The pivots of a lifting arm each have a 25 mm pin between two steel cheeks, and this part closes a pin's end and clamps cheeks, bearings and spacers together with about 15 kN. The pin ends 1 mm inside the cheek's outer face and has an M10 thread 22 deep; the cheek's hole is 25 mm, on one side opened to 27 at the face by a lead-in. Hoses hang close by and must not catch on it, and 420 are needed a year.

Because the pin stops short of the cheek, a flat disc bears on the cheek alone and the screw's whole force goes into the stack.

At 50 diameter, with 1 mm chamfers, the disc touches the cheek from 27 to 48. That is 1,237 mm², so 15 kN presses with 12 MPa. The thickness of 8 takes the countersunk head of an M10 screw, 5.7 deep, and leaves 2.3 of straight hole below it. Shear round the 27 opening is 15,000 / (3.14 x 27 x 8) = 22 MPa. Bending asks more: on each half of the disc the head presses with 7,500 N at 5.3 from the middle, and the cheek bears it at 12.2, which makes 7,500 x 6.9 = 52,000 N mm. Outside the countersink the section across the middle has (50 - 22.4) x 8² / 6 = 294 mm³, so the stress is 177 MPa. S235 yields at 235 and is enough.

The sunk head and the chamfered rim leave nothing for a hose to catch on. The disc is turned from bar: facing, drilling, countersinking and parting off need one clamping.

The part in build123d (millimetres):

```python
"""Pivot washer."""

from build123d import *

CLEAR = {5: 5.5, 6: 6.6, 8: 9, 10: 11}
SINK = 2.24  # head of a countersunk screw, ISO 10642, in diameters
WASHER_D = 50
WASHER_T = 8
Z = Vector(0, 0, 1)


def half_section(*steps, edge=0.5):
    """A turned section through (diameter, z), out along the bottom and up the outside, with its square edges broken; a third number rounds a shoulder."""
    points = [Vector(d / 2, z) for d, z, *_ in steps]
    with BuildSketch(Plane.XZ) as sketch:
        Polygon(*points, align=None)
        for a, b, c, (_, _, *r) in zip(points[-1:] + points, points, points[1:] + points[:1], steps):
            into, out = b - a, c - b
            if r:
                fillet(sketch.vertices().sort_by_distance(b)[0], r[0])
            elif edge and b.X > 4 and into.cross(out).Z > 0 and abs(into.dot(out)) < 1e-6 and min(into.length, out.length) > 2 * edge:
                chamfer(sketch.vertices().sort_by_distance(b)[0], edge)
    return sketch.sketch


def ring_section(bore, d, z0, z1, edge=0):
    return half_section((bore, z0), (d, z0), (d, z1), (bore, z1), edge=edge)


def countersink(d, depth, face, *spots):
    with Locations(*[Plane(spot, z_dir=face) for spot in spots]):
        CounterSinkHole(CLEAR[d] / 2, SINK * d / 2, depth, 90)


d = WASHER_D

with BuildPart() as part:
    revolve(ring_section(0, d, 0, WASHER_T, 1), Axis.Z)
    countersink(10, WASHER_T, Z, (0, 0, WASHER_T))

result = part.part
```
